Along the top of a fuel cell pack the bare plate edges differ by up to 300 V, and they need a barrier against the metal case and the busbars above, at about 80 °C and for 1,000 packs a year. Measured from the front face of the insulator that leads the pack and draws this part in, the cells run from 12 to 434 mm and the case's rear plate stands at 500; two guide rails hold the part's long edges in steps 380.6 mm apart and 0.8 mm high above the cells, under lips 356 mm apart. Two copper tabs, 70 mm wide and centred 95 mm left of the centreline looking rearward, rise past the cells and fold over them: the front one stands at 9.7 to 12 mm, and the rear one, which comes in last from the rear, at 434.4 to 436.7, up to 9 mm either way.

A flat barrier with two cut-outs is die cut from film. Polyester 0.5 mm thick insulates 300 V easily, and in the rails' 0.8 mm steps it keeps 0.3 of play, so it slides in without jamming.

The sheet is 499.5 x 380 mm. It ends 0.5 mm short of the rear plate, and the rails' lips lap 12 mm over each long edge, so no gap opens there.

Each tab has a notch 76 mm wide, which is 3 mm more than the tab at each side and leaves room for the rounded corners. The front notch is 12.5 mm deep and open to the front, so the sheet can slide forward past the standing copper. The rear one starts at 425.4 mm, where the tab of the shortest pack stands, and runs out to the rear edge, since that tab arrives after the sheet. The few cell edges it leaves bare lie almost wholly under the tab's own fold, which has nearly their potential.

The model, in FreeCAD:

```python
"""Top sheet. It lies under the busbars, with a notch at each end for a collector's tab.

The middle of its underside is the origin, 249.75 mm behind the insulator's front face; x runs rearward and y to the left.
"""

import FreeCAD as App
import Part
from FreeCAD import Vector

END_T = 22
CASE_L = 540
CASE_X0, CASE_X1 = END_T, END_T + CASE_L
CELLS = 300
FOIL = 0.1
LAND_H = 0.4
MEA_T = 0.4
PLATE_GAP = 2 * LAND_H + MEA_T
CELL_PITCH = PLATE_GAP + 2 * FOIL
HEADER_R = 3
END_SHEET_T = 1.21
BLOCK_T = 40
FRONT_INSULATOR_T = 12
INSULATOR_X = CASE_X0 + BLOCK_T
PACK_X0 = INSULATOR_X + FRONT_INSULATOR_T
CELL_X0 = PACK_X0 + END_SHEET_T
CELL_X1 = CELL_X0 + CELLS * CELL_PITCH
PACK_X1 = CELL_X1 + END_SHEET_T
PACK_SCATTER = 9  # 0.03 a cell: a pack may come out so much longer or shorter, and the rear notch allows for it
RAIL_END_PLAY = 0.5
WRAP_T = 0.5
WRAP_W = 380
WRAP_L = CASE_X1 - INSULATOR_X - RAIL_END_PLAY
WRAP_X = INSULATOR_X + WRAP_L / 2
BUS_Y = 95
TAB_W = 70


def wrap(width):
    """A sheet of film between the cells and the case. It is glued to the edge of the front insulator, which draws it into the rails."""
    sheet = Part.makeBox(WRAP_L, width, WRAP_T, Vector(-WRAP_L / 2, -width / 2, 0))
    corners = [e for e in sheet.Edges if e.BoundBox.ZLength > WRAP_T / 2]
    return sheet.makeFillet(HEADER_R, corners)


sheet = wrap(WRAP_W)
notch = wrap(TAB_W + 2 * HEADER_R)
for x in (PACK_X0 + RAIL_END_PLAY - WRAP_L / 2, PACK_X1 - PACK_SCATTER + WRAP_L / 2):
    sheet = sheet.cut(notch.translated(Vector(x - WRAP_X, BUS_Y, 0)))

result = sheet.removeSplitter()
Part.show(result)
```
